On a 37 x 55 mm ceramic tile in a rectifier, one conductor joins three things at the AC potential. Measured from the tile's centre, they are a 14.8 mm square plate under a diode, centred at (-9, -7.5); the foot of a strap, 11 mm wide about x = 9, from y = -18.2 to -21.8; and the three feet of a terminal, which span x = -16.3 to 2.8 and y = -18.8 to -25.3. A second diode's 14.8 mm plate, at another potential, is centred at (9, -5.75) on copper that reaches down to y = -13.5 and left to x = 1.25. The minus conductor's copper begins at y = 2.75 on the left half of the tile. Keep 2.5 mm from both and 1.75 mm from the tile's edges. The diode and the strap each bring 141 A RMS. The conductor is furnace-bonded to the bare ceramic, and 100,000 are needed a year.

The three landing places set the outline: an L. A band 33.5 x 9.75 mm runs along the tile's end under the terminal's feet and the strap. From its left end an arm 15.5 mm wide rises to y = 0.25 under the diode's plate, with 0.35 mm of copper showing round the plate for the solder. The band stops at y = -16, which leaves 2.5 mm to the other diode's copper. The arm keeps the same 2.5 mm from that copper's side and from the minus copper above.

The foil is 0.3 mm copper. The diode's current crosses about 4 mm of the arm to reach the terminal, through 15.5 x 0.3 = 4.65 mm², and loses about 0.4 W there, straight into a cooled tile.

It is blanked and deburred, with 0.5 mm radii at all six corners, and left unplated for bonding.

The model, in OpenSCAD:

```openscad
// AC island.

$fn = 96;

TILE_L = 37;
TILE_W = 55;
FOIL_T = 0.3;
FOIL_R = 0.5;
MARGIN = 1.75;
GAP = 2.5;
OUTER_CHIP_Y = -7.5;
INNER_CHIP_Y = -5.75;
COPPER_L = TILE_L - 2 * MARGIN;
COPPER_W = TILE_W - 2 * MARGIN;
PAD = (COPPER_L - GAP) / 2;

// Corners of an island: a band along one end of the tile, and an arm down its left side.
function l_shape(edge, band, arm) =
    let (left = -COPPER_L / 2)
    [[left, edge], [-left, edge], [-left, band], [left + PAD, band], [left + PAD, arm], [left, arm]];

AC_ISLAND = l_shape(-COPPER_W / 2, INNER_CHIP_Y - PAD / 2 - GAP, OUTER_CHIP_Y + PAD / 2);

// Rounds the outer and the inner corners of a profile.
module fillet(r) {
    offset(r = r) offset(r = -2 * r) offset(delta = r) children();
}

module foil(corners) {
    linear_extrude(height = FOIL_T)
        fillet(FOIL_R)
            polygon(corners);
}

foil(AC_ISLAND);
```
